- Keeps an M6 clamp bolt from touching the steel it passes through at the bottom of a reactor core. Contact along the bolt would close a shorted turn round 60 Hz flux.
- The bolt's shank is 6 mm. It passes 8.4 mm holes in a foot, a strap, a 40 mm laminated yoke, a second strap and a second foot: 49 mm in all.
- An insulating washer lies under the bolt's head, and the sleeve starts against it. At the other end a plain steel washer and the nut bear on the foot.
- The nut must clamp the steel, never the sleeve.
- The voltage is under 1 V, but the core may run hot: use class H insulation, 180 °C.
- 6,000 a year.

With under 1 V to hold off, the sleeve needs toughness and heat resistance more than thickness. Filament-wound glass-epoxy tube gives both, provided that it is ordered with a 180 °C resin: the common grades are rated only 130 to 155 °C. It comes in stock sizes, so the only work is a square saw cut.

Outside diameter is 8 mm and the bore 6.4 mm. That leaves 0.2 mm round the bolt, 0.2 mm to the holes, and a 0.8 mm wall that survives being pushed past sheet edges.

Length is 48 mm in a 49 mm grip. The missing 1 mm lies at the nut's end, so tightening closes on the steel and leaves the sleeve unloaded. The bolt is bare there only inside the last foot, which it already touches through its nut and washer, so no new loop is made.

The model, in FreeCAD:

```python
"""Long sleeve."""

import FreeCAD as App
import Part
from FreeCAD import Vector

STACK = 40
STRAP_T = 2
CLAMP_Y = STACK / 2 + STRAP_T
FOOT_T = 2.5
SLEEVE_D = 8
SLEEVE_BORE = 6.4
SLEEVE_PLAY = 1  # at the nut's end, so that the nut squeezes the stack and not the sleeve
SLEEVE_L = 2 * CLAMP_Y - SLEEVE_PLAY
LONG_SLEEVE_L = SLEEVE_L + 2 * FOOT_T  # the lower bolts pass both feet too
bore = SLEEVE_BORE
outside = SLEEVE_D
length = LONG_SLEEVE_L

tube = Part.makeCylinder(outside / 2, length)
tube = tube.cut(Part.makeCylinder(bore / 2, length))

result = tube
Part.show(result)
```
